The head of a bench stirrer is carried by one horizontal arm, which a clamp grips at the stand's column.
- Head end: joined for good, and square, to a stainless plate 4 mm thick with a 12 mm hole. The plate's outer face is the datum.
- Clamp: a 90 degree V-seat, 32 mm long, for round rods of 12 to 16 mm. Normally its middle lies 17.5 mm behind the datum.
- The user slides the arm through the loosened clamp to add at least 25 mm of reach, and can turn the head.
- Weight: 27 N, acting 69 mm in front of the datum.
- Worst load: a paddle striking its vessel, 83 N at 269 mm below the arm's axis.
- Wiped with isopropyl alcohol; 3,000 needed yearly.

A plain round bar suits a V-seat and can both slide and turn. It is turned from stainless 304, which welds well, and left smooth so that it slides easily.

At 14 mm across it leaves a 1 mm shoulder round the plate's 12 mm hole, and this shoulder sets the arm square; a 12 mm bar would have none. An 11.8 mm spigot enters the hole by only 2.5 mm. The remaining 1.5 mm of the plate's depth takes the weld.

The spigot is the weakest section. A striking paddle and the head's weight bend it with 83 × 269 + 27 × 69 = 24,200 N mm, and 24,200 / 161 mm³ = 150 MPa, below the steel's yield of about 205 MPa.

The arm is 221 mm long. With the whole seat still filled, that allows 184 mm of extra reach, well over the 25 mm asked. The free end has a 1 mm chamfer.

The part in OpenSCAD (millimetres):

```openscad
// Arm. Z runs to the rear from the spigot's tip; the datum, the plate's outer face, lies at Z = ARM_FIT_L.

$fn = 96;

ARM_D = 14;
ARM_L = 221;
ARM_FIT_D = 11.8;
ARM_FIT_L = 2.5;

r = ARM_D / 2;
fit = ARM_FIT_D / 2;

// A body of revolution about Z from (radius, z) corners.
module turned(profile) {
    rotate_extrude() polygon(profile);
}

turned([
    [0, 0],
    [fit - 0.3, 0],
    [fit, 0.3],
    [fit, ARM_FIT_L],
    [r, ARM_FIT_L],
    [r, ARM_L - 1],
    [r - 1, ARM_L],
    [0, ARM_L]
]);
```
